Please design the seal between a servo motor's rear cover and the encoder room that it closes.

Both parts are 153.8 mm across flats at the joint, a square with its corners cut by 17.6 mm along each side. All distances run inward from that edge. The cover has a rebate 1.5 mm deep that begins at 1.2 mm and is open on its inner side from 4.5 mm. The corners of its outer wall are rounded by 2 mm. Metal meets metal outside it, so the seal always ends up 1.5 mm thick. The rim that it presses on is 4 mm wide. Four screw holes of 5 mm lie at the middles of the flats, 70.5 mm from the centre, each with a metal pad that reaches out to 72 mm from the centre.

The seal must stay in the cover when that is taken off. Mineral oil, coolant and warm metal; IP65; 5,000 a year.

Oil and heat call for FKM. The shape is flat, so it is cut from 2 mm self-adhesive sheet on a steel-rule die, and the adhesive keeps it in the cover.

At 1.5 mm it is squeezed by a quarter. Rubber keeps its volume, so a strip 2 mm wide spreads to 2 × 2 / 1.5 = 2.7 mm. I start it 1.7 mm inside the edge: that leaves at least 0.4 mm to the rebate's drafted wall along the sides, and the spread takes about 0.33 mm of it. At the rounded corners 0.35 mm is left at the tightest, and the strip, 2.3 mm wide there, spreads by 0.39 mm: it may touch the wall, but is still free to spread inward. A strip that filled the rebate could spread only inward, off the rim, and the screws would need more force to bring the metal faces together.

The inner edge lies 73.2 mm from the centre at the flats and stays clear of the screw pads, also when squeezed. The strip runs round outside the screws without holes or ears. Its corners are rounded by 1 mm outside and 3 mm inside.

The model, in CadQuery:

```python
"""Cover gasket."""

import math
import cadquery as cq

SIDE, CORNER = 155, 18
HALF = SIDE / 2
REAR_L = 50
GASKET = 2
REAR_DRAFT = 0.7
RIM_INSET = REAR_L * math.tan(math.radians(REAR_DRAFT))
COVER_GASKET_W, COVER_GASKET_IN = 2, 1.7  # the gasket spreads to 2.7 on the encoder room's rim


def slope(degrees):
    return math.tan(math.radians(degrees))


def octagon_points(inset=0):
    """The body's chamfered square, moved inward by inset."""
    far, near = HALF - inset, HALF - CORNER - inset * slope(22.5)
    return [(far, near), (near, far), (-near, far), (-far, near), (-far, -near), (-near, -far), (near, -far), (far, -near)]


COVER_GASKET_EDGE = octagon_points(RIM_INSET + COVER_GASKET_IN)
COVER_GASKET_WINDOW = octagon_points(RIM_INSET + COVER_GASKET_IN + COVER_GASKET_W)

window = cq.Workplane("XY").polyline(COVER_GASKET_WINDOW).close().extrude(GASKET).edges("|Z").fillet(3)
gasket = cq.Workplane("XY").polyline(COVER_GASKET_EDGE).close().extrude(GASKET).edges("|Z").fillet(1).cut(window)

result = gasket
```
